- Four of these stand inside the base of a 30 kg laboratory machine and carry its frame above the housing's floor. At 150 machines a year, that makes 600.
- Below: the floor, 1.5 mm sheet. An M5 screw comes up through it and reaches 10.5 mm further.
- Above: the frame plate, whose M5 screw reaches 10 mm below its underside.
- The housing's rim is 67.5 mm above the floor's inside. Between rim and frame plate lies a foam seal, 1.5 mm thick, which must be squeezed to 1 mm.
- Room around the axis: the seal's inner edge passes at 9 mm, the next frame part at 13 mm.
- Load: up to 150 N of compression, when a sliding deck runs out and two pillars bear nearly everything.
- Indoors, 15 to 30 °C, out of sight.

The length does the real work here. Rim height plus squeezed seal is 67.5 + 1 = 68.5 mm, so the pillar is 68.5 mm long and the seal can't be crushed further, however hard the screws are tightened.

It is a piece of 16 mm aluminium bar, faced, chamfered and tapped at both ends on a lathe. The load hardly matters: 150 N on the 181 mm² left around a thread is 0.8 MPa. The diameter comes from the seats and the room. With 16 mm there are 5.5 mm of metal around each M5 thread and a broad face to stand square on, and the seal is still 1 mm away.

Both threads are 17 mm deep, so neither screw reaches the bottom before its head is tight. The 0.5 mm chamfers keep burrs off the end faces. Both ends are alike, so it can't be fitted the wrong way up.

CAD program (build123d, mm):

```python
"""Pillar."""

from build123d import *

UP = (0, 0, 1)
DOWN = (0, 0, -1)
TAPPED = {2.5: 8, 3: 10, 4: 12, 5: 17}  # depth of blind holes
SHEET = 1.5
FOOT_H = 15
BASE_Z = 85
FLOOR_Z = FOOT_H + SHEET
PILLAR_D = 16


def turned(*profile):
    """A profile of (diameter, z), revolved about z."""
    with BuildSketch(Plane.XZ) as half:
        Polygon(*[(d / 2, z) for d, z in profile], align=None)
    revolve(half.sketch.faces(), Axis.Z)


def facing(point, out):
    return Plane(point, z_dir=out).location


def drill(points, z, d, depth=None, out=UP):
    """Holes from a face that looks toward out; without a depth they are blind threads."""
    with Locations(*[facing((x, y, z), out) for x, y in points]):
        Cylinder(d / 2, depth or TAPPED[d], align=(Align.CENTER, Align.CENTER, Align.MAX), mode=Mode.SUBTRACT)


length = BASE_Z - FLOOR_Z
with BuildPart() as pillar:
    turned((0, 0), (PILLAR_D, 0), (PILLAR_D, length), (0, length))
    chamfer(pillar.edges().filter_by(GeomType.CIRCLE), 0.5)
    drill([(0, 0)], length, 5)
    drill([(0, 0)], 0, 5, out=DOWN)

result = pillar.part
```
